Background: the avionics of a rescue drone stand on an open deck, and need a removable roof against rain, dust and sun.

Heights count from the canopy's lower rim; y runs aft.

- The rim meets a foam seal on the body: flanks at x = ±193, end arcs through y = -172 and y = 192, corners of 30 mm radius.
- Four threaded brackets stand inside the flanks at y = ±50. Their M4 screws enter from the side, 6.5 mm above the rim.
- Equipment and cables reach 27 mm within 60 mm of the centreline, as far aft as y = 145, and 18 mm out to x = ±132. Between the two, cables slope from 26 mm at x = ±60 to 20 mm at x = ±114.
- Two satellite receivers lie underneath and must see the sky through the roof.
- It is lifted off and carried by hand, and must not drum in the rotors' wash.
- Outdoors, -20 to 50 °C; 80 a year.

The receivers rule out metal and carbon, and the volume rules out a large injection tool. I vacuum-form 3 mm ABS sheet with a co-extruded ASA layer on its outer side, and reckon with a wall of 2.65 mm. Bare ABS chalks and turns brittle in the sun; the ASA keeps the ultraviolet light off it. The layer is part of the 3 mm, so it adds nothing to the wall.

A flat roof of this size would drum, so it curves both ways, with radii of 800 mm along and 1700 mm across. Three raised panels follow, lifted by 5, 8.5 and 12 mm. Their creases work as shallow ribs, and they put the greatest height over the middle, where the cables stand: the crown is 45 mm above the rim. The creases rise 1 mm for every 1.4 mm across, gentle enough for the sheet to follow.

The skirt leans 4 degrees to leave the mould. The four 4.5 mm screw holes are square to that slope, so the screw heads sit flat. Because the screws enter from the side, the roof has no hole that water could stand on.

The part in CadQuery (millimetres):

```python
"""Canopy."""

import math
import cadquery as cq

CLEAR = {3: 3.4, 4: 4.5, 5: 5.5, 6: 6.6}
BODY_X = 193
NOSE_Y, NOSE_CORNER_Y = -172, -108
TAIL_Y, TAIL_CORNER_Y = 192, 108
CORNER_R = 30
CANOPY_T = 2.65  # from 3 mm ABS sheet, its ASA layer outside
CANOPY_DRAFT = 4
CROWN_H, CROWN_Y, DOME_FILLET = 33, 10, 13
ROOF_ALONG, ROOF_ACROSS = 800, 1700  # radii
SHOULDER = ((-182, 58, 9), (-140, 104, 16), (-95, 142, 20), (-40, 174, 22), (40, 208, 20), (120, 238, 9), (205, 266, 2))
SHIELD_STEP = ((-182, 36, 13), (-122, 79, 25), (-50, 105, 32), (45, 118, 33), (130, 112, 25), (205, 82, 13))
SHIELD = ((-182, 20, 17), (-122, 61, 29), (-50, 87, 37), (45, 101, 38), (130, 96, 30), (205, 66, 17))
PANELS = ((SHOULDER, 2, 5), (SHIELD_STEP, 3, 8.5), (SHIELD, 4, 12))  # rows, inset from the rim, lift
CREASE_RUN = 1.4  # across for each millimetre up
CANOPY_SCREW_H = 6.5
SPACER_Y = 50


def between(table, x):
    """A smooth curve through the rows (x, value) of a table."""
    k = max(0, min(len(table) - 2, sum(x > row[0] for row in table) - 1))
    (x0, a), (x1, b) = table[k], table[k + 1]
    before, after = table[max(k - 1, 0)], table[min(k + 2, len(table) - 1)]
    p, q, h = (b - before[1]) / (x1 - before[0]), (after[1] - a) / (after[0] - x0), x1 - x0
    t = max(0, min(1, (x - x0) / h))
    return (1 + 2 * t) * (1 - t) ** 2 * a + t * (1 - t) ** 2 * h * p + t * t * (3 - 2 * t) * b + t * t * (t - 1) * h * q


def plan(inset):
    """The body seen from above: straight flanks between a nose arc and a tail arc."""
    outline = (
        cq.Workplane("XY")
        .moveTo(-BODY_X, NOSE_CORNER_Y)
        .threePointArc((0, NOSE_Y), (BODY_X, NOSE_CORNER_Y))
        .lineTo(BODY_X, TAIL_CORNER_Y)
        .threePointArc((0, TAIL_Y), (-BODY_X, TAIL_CORNER_Y))
        .close()
    )
    face = cq.Face.makeFromWires(outline.val())
    rim = face.fillet2D(CORNER_R, face.Vertices()).outerWire()
    return rim.offset2D(-inset)[0]


def dome(wall, inset=0, lift=0):
    """A drafted skirt under a roof that curves both ways."""
    below, axis_z = 12 + wall, CROWN_H + lift - ROOF_ACROSS
    rim = plan(inset + wall - below * math.tan(math.radians(CANOPY_DRAFT)))
    skirt = (
        cq.Workplane("XY")
        .add(rim.translate(cq.Vector(0, 0, -below)))
        .toPending()
        .extrude(90, taper=CANOPY_DRAFT)
    )
    roof = (
        cq.Workplane("YZ")
        .moveTo(CROWN_Y, axis_z - ROOF_ACROSS + ROOF_ALONG)
        .circle(ROOF_ALONG - wall)
        .revolve(360, (0, axis_z), (1, axis_z))
    )
    return skirt.intersect(roof).faces(">Z").edges().fillet(DOME_FILLET - wall)


def ridge(rows, wall):
    """A bar along y whose sloping flanks are a panel's creases."""
    foot = lambda y: between([(row[0], row[1] + CREASE_RUN * row[2]) for row in rows], y)
    sections = []
    for y, half, height in rows:
        half -= wall * math.hypot(1, CREASE_RUN, foot(y + 0.5) - foot(y - 0.5))
        side = [(half + 12 * CREASE_RUN, height - 12), (half - 12 * CREASE_RUN, height + 12), (half - 12 * CREASE_RUN, CROWN_H + 25)]
        points = [cq.Vector(x, y, z) for x, z in side] + [cq.Vector(-x, y, z) for x, z in reversed(side)]
        sections.append(cq.Wire.makePolygon(points, close=True))
    return cq.Workplane(obj=cq.Solid.makeLoft(sections))


def hood(wall):
    """The canopy's outside, or with wall its inside: a dome with raised panels. It runs on below the rim."""
    body = dome(wall)
    for rows, inset, lift in PANELS:
        body = body.union(dome(wall, inset, lift).intersect(ridge(rows, wall)))
    return body


outside, inside = hood(0), hood(CANOPY_T)
above_rim = cq.Workplane("XY").box(600, 600, 100, centered=(True, True, False))
canopy = outside.cut(inside).intersect(above_rim)

draft = math.radians(CANOPY_DRAFT)
for side in (1, -1):
    flank = cq.Plane(
        origin=(side * (BODY_X - CANOPY_SCREW_H * math.tan(draft)), 0, CANOPY_SCREW_H),
        xDir=(0, 1, 0),
        normal=(side * math.cos(draft), 0, math.sin(draft)),
    )
    screws = (
        cq.Workplane(flank)
        .pushPoints([(-SPACER_Y, 0), (SPACER_Y, 0)])
        .circle(CLEAR[4] / 2)
        .extrude(-6)
    )
    canopy = canopy.cut(screws)

result = canopy
```
